Before anyone reaches under a raised, empty lift table, this part has to block its lower rollers from running back. It swings on a 35 mm collar of one roller axle, between the scissor arm and a rail 35 mm further out, and a 4 mm fillet weld runs round the collar at the arm. A circlip on the collar, 8.6 mm from the arm, keeps the part on. With the table fully up, the axle is 37 mm above the chassis beam on which the free end comes to lie, and 500 mm ahead of an upright ledge that serves as the stop; the empty table pushes with 0.8 kN, a 12 mm peg on the arm 400 mm from the axle holds the part when stowed, and 400 are needed a year.

This is a strut in compression that must drop into place by hand. I make it a flat of 8 x 32 mm S235, laser-cut, 465 mm from the axle to the centre of its round end. The tip then reaches 481 mm, so it falls clear of the ledge with about 20 mm to spare. The rollers run back that far before the prop takes hold; with the arms at 54°, the table settles by 20 / tan 54°, about 15 mm.

As a pin-ended strut it buckles at π² x 210,000 x 1365 / 465² = 13 kN, far above 0.8 kN. It is meant for an empty table only.

The eye widens to a 25 mm radius round a 36 mm hole, which turns freely on the 35 mm collar. The weld at the arm would hold the prop off, so the hole is countersunk to 45 mm on that side, wider than the weld's 43 mm. The eye is drilled and countersunk after cutting, then the part is powder coated.

CAD program (CadQuery, mm):

```python
"""Prop."""

from math import acos, atan2, cos, hypot, sin
import cadquery as cq

ARM_END_R = 25
PROP_L, PROP_W, PROP_T, PROP_HOLE = 465, 32, 8, 36  # the service prop swings on the far stub axle, behind its arm
PROP_SINK = 45  # a countersink toward the arm clears the 4 mm fillet weld round the stub axle's collar

# the round end runs by tangents into the bar's edges, 2 * PROP_W from the hole
neck, half = 2 * PROP_W, PROP_W / 2
out = atan2(half, neck) + acos(ARM_END_R / hypot(neck, half))
u, v = ARM_END_R * cos(out), ARM_END_R * sin(out)

prop = (
    cq.Workplane("XZ")
    .moveTo(u, v)
    .threePointArc((-ARM_END_R, 0), (u, -v))
    .lineTo(neck, -half)
    .lineTo(PROP_L, -half)
    .threePointArc((PROP_L + half, 0), (PROP_L, half))
    .lineTo(neck, half)
    .close()
    .extrude(PROP_T / 2, both=True)
    .faces("<Y")
    .workplane(origin=(0, 0, 0))
    .cskHole(PROP_HOLE, PROP_SINK, 90)
)

result = prop
```
